At a lamp's elbow, one fastener serves as the pivot of a 10 mm tube and the anchor of two springs. The stack on it measures 33.6 mm: a grooved roller 9.5 mm long, a plate, the tube between washers in the middle, then a plate and a roller again. All the holes are round, 4.2 mm. An M4 lock nut 5 mm high closes the far side. Each spring pulls with up to 80 N, 7 mm out from its plate, and its loop, 9.8 mm clear inside, has to slip over the fastener's end onto the roller. The tube swings on it by hand for years, indoors. 20,000 a year.

The spring loop limits the head: it must pass through 9.8 mm, so the head is 8 mm across and 2.4 mm high, with a rounded edge that the wire slides over. With only round holes in the stack, nothing else can stop the screw from turning while the lock nut goes on, so the head has a 1.2 mm slot.

The shank is 40.5 mm long: 33.6 for the stack, 5 for the nut and 1.9 to spare. Only the last 8 mm are threaded. The tube and both plates then bear on plain shank, and the thread starts inside the far roller, 1.1 mm before the nut.

At the plate, a spring bends the shank with 80 x 7 = 560 Nmm, or 89 MPa in 4 mm steel. Cold-heading steel C10C carries that without hardening. The screw is headed and slotted, its thread rolled, and it is zinc-plated.

The model, in CadQuery:

```python
"""Top screw. The top tube turns on its plain shank."""

import cadquery as cq

PIVOT_D = 4
BOLT_CROWN = 1.2
TOP_SCREW = 40.5
BOLT_POINT = 0.5
SCREW_HEAD_D, SCREW_HEAD, SLOT = 8, 2.4, 1.2
long = TOP_SCREW

head = (
    cq.Workplane("XY")
    .circle(SCREW_HEAD_D / 2)
    .extrude(SCREW_HEAD)
    .faces(">Z")
    .edges()
    .fillet(BOLT_CROWN)
)
slot = (
    cq.Workplane("XY", origin=(0, 0, SCREW_HEAD - SLOT))
    .box(SCREW_HEAD_D, SLOT, SLOT, centered=(True, True, False))
)
shank = (
    cq.Workplane("XY")
    .circle(PIVOT_D / 2)
    .extrude(-long)
    .faces("<Z")
    .edges()
    .chamfer(BOLT_POINT)
)

result = head.cut(slot).union(shank)
```
